We need a pivot, 1,500 a year, for a 1.5 kg steel bar that hangs on the outside of a robot's turret and swings 34° each way as a rotation stop. The bar is 40 mm thick with a 20.25 mm hole, and needs 42 mm between the turret's wall and whatever keeps it from coming off; the wall, of ductile iron, has a reamed 20 mm H7 hole, 28 mm deep. In a crash most of the blow goes into a pad behind the bar, but about 10 kN reaches the pivot, midway along the bar's thickness, and the pivot must not work loose.

With only one wall to hold it, the pivot is a cantilever. The 10 kN acts 21 mm from the wall, so the root sees 10,000 × 21 / 790 mm³ = 266 N/mm². That is well within 42CrMo4, from which the pin is turned.

The shank is 20.04 mm across and 70 mm long: 28 mm in the wall and 42 mm for the bar. In the H7 hole it has about 0.02 to 0.04 mm of press, so the seat is ground and no thread or clip is needed. The same diameter runs on through the bar, where 0.2 mm of play lets it swing.

A head of 30 mm, 6 mm thick, overlaps the bar's hole by nearly 5 mm all round and keeps it on. The entering end has a 0.5 mm chamfer. The bar goes in place first, and the pin is then pressed through it.

The model, in CadQuery:

```python
"""Swing pin."""

import cadquery as cq

LEAD = 0.5                                      # lead-in chamfers
P7 = 0.02
SWING_PIN = [(20 + 2 * P7, 70), (30, 76)]

(shank_d, shank_end), (head_d, head_end) = SWING_PIN

shank = (
    cq.Workplane("XY")
    .circle(shank_d / 2)
    .extrude(shank_end)
    .faces("<Z")
    .edges()
    .chamfer(LEAD)
)

head = (
    cq.Workplane("XY", origin=(0, 0, shank_end))
    .circle(head_d / 2)
    .extrude(head_end - shank_end)
    .edges("%CIRCLE")
    .chamfer(LEAD)
)

result = shank.union(head)
```
